- Roof and right wall of the lamp house in a benchtop spectrophotometer. They lift straight off with the plastic lamp cover.
- Datum: x leftward from the cover's boss faces, y forward from the rear panel, z up from the lamp deck, whose edge is at x 3.
- Cover bosses with 2.3 mm pilot holes: y 16 and 176, z 14 and 74.
- A fixed shield forms the other walls: top at z 94, front at y 158.5, rear at y 37.5, left at x 126.5. Lips 10 mm wide border its open roof and its open side, at x 3.
- An interlock plunger at x 26, y 33 must be held down to z 95.
- Air enters by louvres in the cover (y 56 to 144) and leaves by a fan in the rear panel. It must go round the house.
- Lamp glass at 300 °C stands 14 mm from x 0. Its light must stay inside.
- Room: x 0 to 134, y 0 to 195, z -10 to 100.
- 3,000 a year.

Two walls at right angles can be one sheet with one bend, so this is laser-cut 1.5 mm aluminium. It weighs about 170 g (232 x 182 x 1.5 mm at 2.7 g/cm³). Steel would put three times that on a cover lifted by hand.

The roof's underside lies at z 95, where it holds the interlock plunger down. That is 1 mm above the shield's lips. The wall passes the side lips at 1.5 mm. Light must cross these narrow gaps along 10 mm of lip, between dark faces, hence the black anodising. The wall also reaches 3 mm below the deck's top, outside its edge.

From front to back the liner measures 182 mm and ends 2 mm from the rear panel. This parts the louvres from the fan, and the air has to travel round the house.

Four 3.4 mm holes take screws into the cover's bosses. The free corners have a 3 mm radius.

The part in OpenSCAD (millimetres):

```openscad
// Cover liner. Roof and right wall of the lamp house, which lift off with the
// lamp cover. It runs on to the rear panel, so that the air must go round the
// house to reach the fan.
//
// Here x runs right, y back and z up; the brief's datum lies at [200, 496, 86].
// DECK is the chassis below, BASE_Z the underside of the lamp deck.

$fn = 96;
eps = 0.01;

SHEET = 1.5;
DECK = 37;
REAR_Y = 496;
SPACER = 45;
BASE_Z = DECK + SPACER;

SHIELD_TOP = 180;
LINER_X = [67.5, 200];
LINER_Y = [312, REAR_Y - 2];
LINER_Z = [BASE_Z + 1, SHIELD_TOP + 1];
LINER_SCREWS = [for (y = [320, 480], z = [100, 160]) [y, z]];

SCREW_D = 3.4;
BEND_R = SHEET;  // inside the bend
CORNER_R = 3;

width = LINER_Y[1] - LINER_Y[0];
top = LINER_Z[1] + SHEET;

function arc(centre, r, from, to, steps = $fn / 4) =
    [for (i = [0 : steps])
        let (a = from + (to - from) * i / steps)
        centre + r * [cos(a), sin(a)]];

// Section of the bent sheet, x across and z up.
module section() {
    centre = [LINER_X[1], top] - (BEND_R + SHEET) * [1, 1];
    polygon(concat(
        [[LINER_X[1], LINER_Z[0]]],
        arc(centre, BEND_R + SHEET, 0, 90),
        [[LINER_X[0], top], [LINER_X[0], LINER_Z[1]]],
        arc(centre, BEND_R, 90, 0),
        [[LINER_X[1] - SHEET, LINER_Z[0]]]
    ));
}

// Cutter that rounds a sheet corner at the origin.
module corner(r) {
    linear_extrude(SHEET + 2 * eps)
        difference() {
            translate([-eps, -eps]) square(r + eps);
            translate([r, r]) circle(r);
        }
}

difference() {
    translate([0, LINER_Y[1], 0])
        rotate([90, 0, 0])
            linear_extrude(width) section();

    // free corners of the roof and of the wall
    translate([0, (LINER_Y[0] + LINER_Y[1]) / 2, 0])
        for (side = [0, 1])
            mirror([0, side, 0]) {
                translate([LINER_X[0], -width / 2, LINER_Z[1] - eps])
                    corner(CORNER_R);
                translate([LINER_X[1] - SHEET - eps, -width / 2, LINER_Z[0]])
                    rotate([90, 0, 90]) corner(CORNER_R);
            }

    for (at = LINER_SCREWS)
        translate([LINER_X[1] + eps, at[0], at[1]])
            rotate([0, -90, 0])
                cylinder(d = SCREW_D, h = SHEET + 2 * eps);
}
```
